Between a load cell and the plastic head that presses a mattress there must be a joint that lets the head be changed. Above is a spacer 36 mm in diameter, through which one central M12 screw reaches the cell. Below is the head's flat top, 340 mm long, with four M8 threads 120 mm apart lengthwise and 60 mm across. The head presses with 1,025 N, 100,000 times a test, and with 1,960 N in a slow press; at worst all of it lands on one end of the head, 68 mm from the centre. Each year calls for 40.

Two sets of screws work from opposite sides. The M12 goes up from below, its head sunk 12.5 mm so that the pressing head lies flat over it. The four M8 go down from above, outside the spacer, so a head can be changed without disturbing the load cell's joint.

At 20 mm thick, 7.5 mm is left under the M12 head and 11.5 under the M8 heads, which are sunk 8.5 mm. With the slow press on one end only, the plate bends at the spacer's edge: 1,960 N x 50 mm = 98 N m over 6,000 mm³, or 16 MPa.

A plan of 150 x 90 mm leaves 15 mm from each M8 axis to the edges, and the corners are rounded to 10 mm. It is milled from 6061 in two set-ups, one for each side's counterbores, and anodised.

CAD program (CadQuery, mm):

```python
"""Head plate."""

import cadquery as cq

PLATE_T = 20
HEAD_PLATE, HEAD_PITCH = (150, 90), (120, 60)
CLEAR = {3: 3.4, 4: 4.5, 5: 5.5, 6: 6.6, 8: 9, 10: 11, 12: 13.5}
COUNTERBORE = {5: 9.5, 6: 11, 8: 14, 10: 17.5, 12: 20}


def sink(spots, m):
    """A clearance hole whose counterbore hides a cap screw's head."""
    return spots.cboreHole(CLEAR[m], COUNTERBORE[m], m + 0.5)


plate = (
    cq.Workplane("XY")
    .box(*HEAD_PLATE, PLATE_T, centered=(True, True, False))
    .edges("|Z")
    .fillet(10)
)
plate = sink(plate.faces("<Z").workplane(origin=(0, 0, 0)), 12)
plate = sink(plate.faces(">Z").workplane(origin=(0, 0, PLATE_T)).rarray(*HEAD_PITCH, 2, 2), 8)

result = plate
```
